The outermost "solar panel" on the left of a toy rover is a see-through plate that folds over onto the wing that carries it. Take the hinge axis as datum: x outward, y along the hinge, z up, with the carrying wing's top at z = 0.

- The carrying wing has two upward-open sprung troughs, each 7.2 mm long, centred at y = ±11. They grip a 2.6 mm pin.
- Its plate is 2 mm thick, and its edge lies at x = -3.4.
- Travel is 180 degrees, from level to folded flat. Level needs a firm stop.
- A child pressing on the outer edge must not pop the wing out.
- It snaps on by hand and stays where it is left; the troughs give about 3 mN·m of friction.
- Reach no more than 33 mm from the hinge.
- Make 100,000 a year.

Clear and tough together mean polycarbonate, moulded in a polished tool.

The plate is 2 mm thick and reaches 29.5 mm. It weighs about 2.6 g, so at a lever of 13 mm it pulls 0.33 mN·m, well under the troughs' friction. Its top is sunk 0.3 mm inside a 1.8 mm rim.

Two pins of 2.6 mm run between four round cheeks, which stand 0.2 mm clear of the troughs' ends and locate the wing along the hinge.

The stop decides whether the wing stays on. A stop outboard of the hinge would act as a fulcrum, and a press on the edge would lever the pins up out of the open troughs. Each cheek instead has a heel that reaches back to x = -5.4, under the carrying plate, and overlaps its edge by 2 mm. A press on the outer edge pushes the heels up against that plate and the pins down into their seats.

The part in CadQuery (millimetres):

```python
"""Left tip wing."""

import cadquery as cq

SIDES = (1, -1)  # both ways along the hinge
WING_T, WING_EDGE, WING_R, WING_RIM, WING_FIELD, ROOT = 2, 0.5, 3, 1.8, 0.3, 3.4
HINGE_D, CHEEK_D, CHEEK_T, CHEEK_GAP = 2.6, 6, 1.6, 0.2
HEEL = 5.4
HEEL_T = 1.5
TIP_LUGS = (-11, 11)
TIP_LUG = 7.2
TIP_OUTLINE = [(ROOT, -24.7), (29.5, -24.7), (29.5, 7.5), (ROOT, 23)]


def cheek_places(lugs, length):
    return sorted({round(y + k * (length / 2 + CHEEK_GAP + CHEEK_T / 2), 2) for y in lugs for k in SIDES})


def wing(outline, lugs, length):
    """A plate with a raised rim, and hinge pins between round cheeks."""
    plate = (
        cq.Workplane("XY")
        .polyline(outline).close()
        .extrude(-WING_T)
        .edges("|Z").fillet(WING_R)
        .edges("not |Z").fillet(WING_EDGE)
    )
    field = (
        cq.Workplane("XY")
        .polyline(outline).close()
        .offset2D(-WING_RIM, "intersection")
        .extrude(-WING_FIELD)
        .edges("|Z").fillet(WING_R - WING_RIM)
    )
    part = plate.cut(field)
    for y in cheek_places(lugs, length):
        cheek = cq.Workplane("XZ", origin=(0, y, 0)).cylinder(CHEEK_T, CHEEK_D / 2)
        web = cq.Workplane("XY", origin=(0, y, -WING_T)).box(
            ROOT + 1, CHEEK_T, WING_T, centered=(False, True, False)
        )
        part = part.union(cheek).union(web)
    for y in lugs:
        pin = (
            cq.Workplane("XZ", origin=(0, y, 0))
            .cylinder(2 * (length / 2 + CHEEK_GAP + CHEEK_T + 0.7), HINGE_D / 2)
            .faces("|Y").edges().chamfer(0.4)
        )
        part = part.union(pin)
    return part


def make_left_tip_wing():
    """A heel on each cheek bears under the main wing, so that a load on the tip presses the pins into their seats."""
    r, under = CHEEK_D / 2, -WING_T - HEEL_T
    heel = [(0, 0), (-r, 0), (-r, -WING_T), (-HEEL, -WING_T), (-HEEL, under + 0.5), (-r, under), (0, under), (r - 0.8, -WING_T)]
    part = wing(TIP_OUTLINE, TIP_LUGS, TIP_LUG)
    for y in cheek_places(TIP_LUGS, TIP_LUG):
        part = part.union(
            cq.Workplane("XZ", origin=(0, y + CHEEK_T / 2, 0)).polyline(heel).close().extrude(CHEEK_T)
        )
    return part


result = make_left_tip_wing()
```
